Two of a racing quadcopter's four rotors turn clockwise seen from above, and each needs a propeller no more than 127 mm across, 6,000 a year. It sits on a flat 14.4 mm land on top of the motor bell, whose 28 mm body falls away to 1.3 mm below that land at its rim, and goes over a 5 mm shaft that rises 14.3 mm above the land and takes a flanged lock nut 11.8 mm across and 7.1 mm high. The motor gives 0.125 N m continuously and up to 34,000 rpm unloaded, about 11.5 N of thrust is wanted from each, and blades often strike gates and grass.

I use PC, which bends and dents in a strike where a more brittle plastic would snap, and mould hub and two blades in one piece.

The hub is 6.5 mm high, so the nut goes fully on and 0.7 mm of shaft stands out. Its 13.4 mm diameter stays on the land, and its 5.1 mm bore slips over the shaft. The blades leave it at mid-height and pass over the bell, so only the hub is clamped.

Each blade is widest, 16.6 mm, at 38 mm radius. It twists from 32 degrees at the root to 14 at the tip, which gives 90 to 100 mm of pitch over the outer part. Thickness falls from 2.6 to 1.3 mm. The trailing edge is 0.9 mm, as thin as the mould fills, and costs some efficiency.

A blade of about 1.2 g, centred 33 mm out, pulls with some 500 N at 34,000 rpm. Over 19 mm² near the root that is 26 MPa on average, under half of PC's yield of about 60 MPa. Sharp corners between blade and hub would raise it two to three times, to 52 to 78 MPa, and PC can crack from them in a strike. So a 1 mm radius runs round each blade's root, which holds the rise to about 1.7 times, or 44 MPa. It stops 0.1 mm short of the hub's flat ends, clear of land and nut. The program draws only the middle of it, in flats 15 degrees apart. That fills the corner 0.25 mm deep, where the full radius fills 0.41 mm, and leaves creases of 20 to 40 degrees at hub and blade. The mould-maker must blend all this into the full 1 mm radius, as the 44 MPa holds only then. Thrust must be tested.

The part in CadQuery (millimetres):

```python
"""CW propeller."""

import math
import cadquery as cq

HUB_D = 13.4
HUB_H = 6.5
HUB_BORE = 5.1
BLADE = [(5, 9.5, 32, 2.6), (11, 11.5, 32, 2.2), (19, 14.2, 27, 1.9), (28, 16.4, 23, 1.7), (38, 16.6, 20.5, 1.6), (48, 14.4, 18, 1.5), (57, 10.2, 15.5, 1.4), (63.4, 5.2, 14, 1.3)]
AEROFOIL = [(0, 0), (0.025, 0.4), (0.1, 0.76), (0.3, 1), (0.55, 0.88), (0.8, 0.52), (1, 0)]  # share of the chord from the nose, share of the thickness
NOSE_LAND, CAMBER, CHORD_Z = 0.15, 0.03, HUB_H / 2
TRAILING_EDGE = 0.9  # the thinnest that the mould fills
ROOT_R, ROOT_SUNK = 1, 0.12  # the radius between blade and hub, and how deep in the hub it starts
ROOT = (9.3, 32, 2.25)  # chord, blade angle and thickness of a section that lies just inside the blade at the hub


def polar(r, angle):
    return r * math.cos(math.radians(angle)), r * math.sin(math.radians(angle))


def turned(profile):
    """A solid of revolution about z from (radius, z) points."""
    return cq.Workplane("XZ").polyline(profile).close().revolve(360, (0, 0, 0), (0, 1, 0))


def blade_line(station):
    """Trailing edge, middle and leading edge of an anticlockwise blade's camber line, as (y, z)."""
    r, chord, angle, thickness = station
    y, z = polar(chord / 2, angle)
    return (-y, CHORD_Z - z), (0, CHORD_Z + CAMBER * chord), (y, CHORD_Z + z)


def blade_section(station, grow=0.0, bend=0.0):
    """An aerofoil about the camber line: a round nose, thickest at 30% of the chord, and a taper to the trailing edge.
    It can be grown all round, and bent round the hub's axis at a radius."""
    r, chord, angle, thickness = station
    camber = cq.Edge.makeThreePointArc(*[cq.Vector(r, y, z) for y, z in blade_line((r, chord + 2 * grow, angle, thickness))[::-1]])
    edge = lambda along: NOSE_LAND + (TRAILING_EDGE - NOSE_LAND) * along
    rise = lambda along, share: (edge(along) + share * (thickness / math.cos(math.radians(angle)) - edge(along))) / 2 + grow / math.cos(math.radians(angle))
    knots = [math.sqrt(along) for along, share in AEROFOIL]
    back, face = [[camber.positionAt(along) + cq.Vector(0, 0, s * rise(along, share)) for along, share in AEROFOIL] for s in (1, -1)]
    if bend:
        back, face = [[cq.Vector(math.sqrt(bend ** 2 - p.y ** 2), p.y, p.z) for p in side] for side in (back, face)]
    return cq.Wire.assembleEdges([
        cq.Edge.makeSpline(back, parameters=knots),
        cq.Edge.makeLine(back[-1], face[-1]),
        cq.Edge.makeSpline(face, parameters=knots),
        cq.Edge.makeLine(face[0], back[0]),
    ])


def blade_root():
    """The radius round a blade's root, in flats 15 degrees apart. It starts in the hub, runs out in the blade, and stops 0.1 short of the hub's ends."""
    sections = [blade_section((3.5, *ROOT), ROOT_R)]
    for angle in range(0, 91, 15):
        out, up = polar(ROOT_R, angle)
        sections.append(blade_section((0, *ROOT), ROOT_R - up, HUB_D / 2 - ROOT_SUNK + ROOT_R - out))
    sections.append(blade_section((9, 9.3, 32, 1.6)))  # well inside the blade
    slab = cq.Workplane("XY", origin=(0, 0, HUB_H / 2)).box(40, 40, HUB_H - 0.2)
    return cq.Workplane(obj=cq.Solid.makeLoft(sections, True)).intersect(slab)


def make_ccw_propeller():
    propeller = turned([(HUB_BORE / 2, 0), (HUB_D / 2 - 0.1, 0), (HUB_D / 2, HUB_H / 2), (HUB_D / 2 - 0.1, HUB_H), (HUB_BORE / 2, HUB_H)])
    blade = cq.Workplane(obj=cq.Solid.makeLoft([blade_section(station) for station in BLADE]))
    for part in (blade, blade_root()):
        propeller = propeller.union(part).union(part.rotate((0, 0, 0), (0, 0, 1), 180))
    return propeller


result = make_ccw_propeller().mirror("XZ")
```
